This rocker locks a caster's 50 x 22 mm wheel and its swivel together. Positions are from its 4 mm rivet, between fork legs 24 mm apart. The axle is 12.5 mm ahead, 26.5 below. The stem axis is 32.5 ahead; round it stands a fixed toothed ring, 31.6 mm across, its lower edge 3.1 above, with 2.2 mm gaps every 15 degrees down to a 28.4 mm root circle. Two pedal cams, 10.2 to 11.7 mm either side of centre, have 1 mm noses that move from 15.7 behind, 13.5 below to 8.5 behind, 8 below. The pedal's front faces must stop 7.5 to 9.4 behind, 5.3 to 7.6 below, with 1,100 N toward the rivet. A spring coil, 6.3 mm across and 5 wide, surrounds the rivet and lifts the rear. The brake needs 230 N on the tread and 100 N after 0.8 mm of wear; the swivel lock takes 4.1 Nm. 500,000 a year.

The leaf must be stiff enough to lock and springy enough to follow a wearing tread, so I use 1 mm C45 strip, stamped and bent soft, then hardened and blackened.

The cams turn it 11.5 degrees. Its shoe, a pressed pad with a 4 x 13 mm face, sits 18.5 mm from the rivet and about 7.5 mm beyond the cams. Locked, it stands 2 mm inside the free tread; the overhanging arm bends and the rubber dents, which keeps up pressure as the tread wears.

In front, a flat tongue lies level when locked. Its four 1.5 mm prongs enter the 2.2 mm gaps by 1.5 mm, and the leaf can flex if they land on teeth. Two folded ears, 23.4 mm over their outsides, turn on the rivet and hand the swivel load to the fork's legs.

Horns on the ears meet the pedal's faces square to the line through the rivet, so a stamp passes edgewise and doesn't turn the leaf. A 6.5 mm wide window clears the spring coil.

The model, in FreeCAD:

```python
"""Brake leaf, drawn about its rivet with the arm along x, toward the rear, and z away from the wheel.

Fitted, the arm slopes down to the rear by 52 degrees, and by 63.5 when locked.
LEAF_PIVOT and PEDAL_PIVOT alone are measured to the rear and up from the stem's axis at the caster's mounting face.
"""

from math import acos, atan2, cos, degrees, radians, sin, tan
import FreeCAD as App
import Part
from FreeCAD import Vector

LEAF_PIVOT, PEDAL_PIVOT = Vector(32.5, -18.5), Vector(49, -23.5)
PIN_PLAY, SIDE_PLAY = 0.2, 0.3
FORK_GAP = 24
RACE_D = 31.6
TEETH = 24
TOOTH_ROOT_D = 28.4
LEAF_RIVET = (4, 2.9, 5.7, 7)
LEAF_T, LEAF_SLOPE = 1, 52
LEAF_W = FORK_GAP - 2 * SIDE_PLAY
ARM_UNDER = LEAF_RIVET[0] / 2 + 0.05
ARM_TOP = ARM_UNDER + LEAF_T
ARM_END, CURL_R, CURL_ANGLE, CURL_L, TAIL_CORNER_R = 25.7, 8, 20, 1, 1
SHOE_X, SHOE_L, SHOE_W, SHOE_H, SHOE_R = 18.5, 4, 13, 2.1, 1  # locked, 2 mm of overtravel, shared by arm and tread
HUMP_R, NECK_W, NECK_UNDER, CORNER_R = 2.5, 16, 3.6, 0.5
ARM_FLARE = [(3.5, NECK_W / 2, 7), (10.3, LEAF_W / 2, 7)]  # x, y, corner radius
WINDOW_W, WINDOW_FRONT, WINDOW_REAR, WINDOW_R = 6.5, 10, 4.5, 1  # for the return spring
EAR_R, EAR_BEND_R, EAR_FROM, EAR_TO, EAR_NOTCH, RELIEF_R = 3.4, 1.5, 4.7, 15.5, 1, 1
EAR_ROOT, FOLD_Y = NECK_UNDER - EAR_BEND_R, LEAF_W / 2 - LEAF_T - EAR_BEND_R
HORN_FROM, HORN_TO, HORN_L = 0.4, 3.4, 2  # along the cam's face, and over the arm
PRONGS, PRONG_W = 4, 1.5  # flat lock tongue; the ears reach up to it and hand its side load to the fork's legs
SET_BACK = 0.2  # the tongue swings on an arc, and meets the teeth nearer the stem than it locks
TIP_PLAY, WEB_PLAY = 0.45, 0.6  # on its way in, at the prongs' tips and the webs between them: room for the play of balls and rivet
PEDAL_SLOPE = 7.5
CAM_R, CAM_ANGLE, PAST_CENTRE = 1, -88, 6
CAM_FLAT_ANGLE = 13
CAM_FACE_ANGLE = 123


def polar(length, angle):
    return Vector(length * cos(radians(angle)), length * sin(radians(angle)), 0)


def turned(v, angle):
    return polar(v.x, angle) + polar(v.y, angle + 90)


def bearing(v):
    return degrees(atan2(v.y, v.x))


PIVOTS = PEDAL_PIVOT - LEAF_PIVOT
CAM_L = (ARM_TOP + CAM_R - PIVOTS.dot(polar(1, 90 - LEAF_SLOPE))) / sin(radians(CAM_ANGLE - PEDAL_SLOPE + LEAF_SLOPE))
LEAF_TRAVEL = (90 - LEAF_SLOPE - bearing(PIVOTS)
               - degrees(acos((ARM_TOP + CAM_L * cos(radians(PAST_CENTRE)) + CAM_R) / PIVOTS.Length)))  # locked
PEDAL_TRAVEL = 90 + CAM_ANGLE - PEDAL_SLOPE + PAST_CENTRE + LEAF_SLOPE + LEAF_TRAVEL
NECK_ANGLE = LEAF_SLOPE + LEAF_TRAVEL  # locked, the leaf's neck lies level
HUMP = Vector(((ARM_UNDER - HUMP_R) * cos(radians(NECK_ANGLE)) + HUMP_R - NECK_UNDER) / sin(radians(NECK_ANGLE)), ARM_UNDER - HUMP_R, 0)
CAM_CORNER = polar(CAM_L, CAM_ANGLE) - polar(CAM_R / sin(radians(CAM_FACE_ANGLE - CAM_FLAT_ANGLE) / 2), (CAM_FACE_ANGLE + CAM_FLAT_ANGLE) / 2)
HORN = [PIVOTS + turned(CAM_CORNER + polar(along, CAM_FACE_ANGLE), -PEDAL_SLOPE - PEDAL_TRAVEL) for along in (HORN_TO, HORN_FROM)]
THROAT = HORN[1] - polar(HORN_L, -NECK_ANGLE)
EAR = [  # about its hole, x toward the tongue and y toward the neck
    (EAR_FROM, EAR_ROOT), (EAR_FROM, EAR_NOTCH, CORNER_R), (EAR_R, EAR_NOTCH, CORNER_R), (EAR_R, EAR_R, 1.2), (-3, EAR_R, 4),
    *((-corner.x, corner.y, CORNER_R) for corner in HORN), (-THROAT.x, THROAT.y, 1.5),
    (-0.5, -EAR_R - 0.5, 4), (10, 0.3, 8), (EAR_TO, 1.1, CORNER_R), (EAR_TO, EAR_ROOT)]


def outline(corners, z=0):
    """A face at height z from its corners: (x, y) or (x, y, radius)."""
    points = [Vector(x, y, z) for x, y, *_ in corners]
    bends = []  # start, middle and end of each corner
    for i, (_, _, *radius) in enumerate(corners):
        point = points[i]
        if not radius:
            bends.append((point, None, point))
            continue
        back = (points[i - 1] - point).normalize()
        ahead = (points[(i + 1) % len(points)] - point).normalize()
        half_angle = back.getAngle(ahead) / 2
        reach = radius[0] / tan(half_angle)
        depth = radius[0] / sin(half_angle) - radius[0]
        bends.append((point + back * reach, point + (back + ahead).normalize() * depth, point + ahead * reach))
    edges = []
    for i, (start, mid, end) in enumerate(bends):
        last = bends[i - 1][2]
        if (start - last).Length > 1e-6:  # neighbouring radii may use up the whole side
            edges.append(Part.makeLine(last, start))
        if mid is not None:
            edges.append(Part.Arc(start, mid, end).toShape())
    return Part.Face(Part.Wire(edges))


def both_sides(corners):
    """The corners, followed by their mirror images across the x axis."""
    return corners + [(x, -y, *radius) for x, y, *radius in reversed(corners)]


def rounded_rect(length, width, radius, z=0):
    return outline(both_sides([(-length / 2, width / 2, radius), (length / 2, width / 2, radius)]), z)


def neck_edge(fold):
    """One side of the neck, from the rivet forward: the ear's fold between its reliefs, then the prongs, which point at the stem."""
    root, tip = RACE_D / 2 + WEB_PLAY, TOOTH_ROOT_D / 2 + TIP_PLAY
    prongs = [turned(Vector(r, side * PRONG_W / 2, 0), ((PRONGS - 1) / 2 - prong) * 360 / TEETH)
              for prong in range(PRONGS // 2) for r, side in ((root, 1), (tip, 1), (tip, -1), (root, -1))]
    return [(EAR_FROM, NECK_W / 2, RELIEF_R), *fold, (EAR_TO, NECK_W / 2, RELIEF_R), *((LEAF_PIVOT.x - SET_BACK - p.x, p.y, CORNER_R) for p in prongs[1:])]


# x along the neck toward the tongue, z away from the wheel
neck = App.Placement(Vector(0, 0, 0), App.Rotation(Vector(0, 1, 0), -NECK_ANGLE) * App.Rotation(Vector(0, 0, 1), 180))
upright = App.Rotation(Vector(1, 0, 0), 90)
half, neck_half, middle, past = LEAF_W / 2, NECK_W / 2, NECK_UNDER + LEAF_T / 2, 2 * ARM_END

# the strip, bent over the hump and curled up at the tail
curl = Vector(ARM_END, ARM_TOP + CURL_R, 0)
arm_under = Vector(HUMP.x, ARM_UNDER, 0), Vector(ARM_END, ARM_UNDER, 0)
arm_top = Vector(HUMP.x, ARM_TOP, 0), Vector(ARM_END, ARM_TOP, 0)
tail_under = curl + polar(CURL_R + LEAF_T, CURL_ANGLE - 90)
tail_top = curl + polar(CURL_R, CURL_ANGLE - 90)
neck_under = HUMP + polar(HUMP_R, 90 + NECK_ANGLE)
neck_top = HUMP + polar(HUMP_R + LEAF_T, 90 + NECK_ANGLE)
neck_run = polar(LEAF_PIVOT.x, 180 + NECK_ANGLE)
profile = [
    Part.LineSegment(arm_under[0], arm_under[1]),
    Part.Arc(arm_under[1], curl + polar(CURL_R + LEAF_T, CURL_ANGLE / 2 - 90), tail_under),
    Part.LineSegment(tail_under, tail_top),
    Part.Arc(tail_top, curl + polar(CURL_R, CURL_ANGLE / 2 - 90), arm_top[1]),
    Part.LineSegment(arm_top[1], arm_top[0]),
    Part.Arc(arm_top[0], HUMP + polar(HUMP_R + LEAF_T, 90 + NECK_ANGLE / 2), neck_top),
    Part.LineSegment(neck_top, neck_top + neck_run),
    Part.LineSegment(neck_top + neck_run, neck_under + neck_run),
    Part.LineSegment(neck_under + neck_run, neck_under),
    Part.Arc(neck_under, HUMP + polar(HUMP_R, 90 + NECK_ANGLE / 2), arm_under[0]),
]
leaf = Part.Face(Part.Wire([curve.toShape() for curve in profile])).extrude(Vector(0, 0, LEAF_W))
leaf.Placement = App.Placement(Vector(0, half, 0), upright)

# the arm widens to carry the pedal's cheeks
arm_plan = outline(
    both_sides([(-past, half), (-EAR_FROM, half), (-EAR_FROM, neck_half), *ARM_FLARE, (past, half)]), -past
).extrude(Vector(0, 0, 2 * past))
leaf = leaf.common(arm_plan)

# neck and lock tongue
neck_plan = outline(
    both_sides([(-past, LEAF_W), (0, LEAF_W), (0, neck_half), *neck_edge([(EAR_FROM, FOLD_Y), (EAR_TO, FOLD_Y)])]), -past
).extrude(Vector(0, 0, 2 * past))
neck_plan.Placement = neck
leaf = leaf.common(neck_plan)

# ears
bend = outline(
    [(EAR_FROM, NECK_UNDER), (EAR_TO, NECK_UNDER), (EAR_TO, NECK_UNDER + LEAF_T), (EAR_FROM, NECK_UNDER + LEAF_T)], FOLD_Y
).revolve(Vector(0, EAR_ROOT, FOLD_Y), Vector(1, 0, 0), 90)
ear = outline(EAR, half - LEAF_T).extrude(Vector(0, 0, LEAF_T))
ear = ear.cut(Part.makeCylinder((LEAF_RIVET[0] + PIN_PLAY) / 2, LEAF_W)).fuse(bend)
for side in (ear, ear.mirror(Vector(0, 0, 0), Vector(0, 0, 1))):
    side.Placement = neck * App.Placement(Vector(0, 0, 0), upright)
    leaf = leaf.fuse(side)

# window for the spring
for placement, reach in ((neck, WINDOW_FRONT), (App.Placement(), WINDOW_REAR)):
    window = rounded_rect(2 * reach, WINDOW_W, WINDOW_R).extrude(Vector(0, 0, middle + LEAF_T))
    window.Placement = placement
    leaf = leaf.cut(window)

# embossed shoe
shoe = Part.makeLoft([
    rounded_rect(SHOE_L + 2 * SHOE_H, SHOE_W + 2 * SHOE_H, SHOE_R + SHOE_H).OuterWire,
    rounded_rect(SHOE_L, SHOE_W, SHOE_R, -SHOE_H).OuterWire,
], True, True)
shoe.translate(Vector(SHOE_X, 0, ARM_UNDER))
leaf = leaf.fuse(shoe).cut(shoe.translated(Vector(0, 0, LEAF_T)))

# straight end of the tail, with rounded corners
tail = outline(both_sides([(0, half), (CURL_L, half, TAIL_CORNER_R)])).extrude(Vector(0, 0, LEAF_T))
tail.Placement = App.Placement(Vector(tail_under.x, 0, tail_under.y), App.Rotation(Vector(0, 1, 0), -CURL_ANGLE))
leaf = leaf.fuse(tail).removeSplitter()

result = leaf
Part.show(result)
```
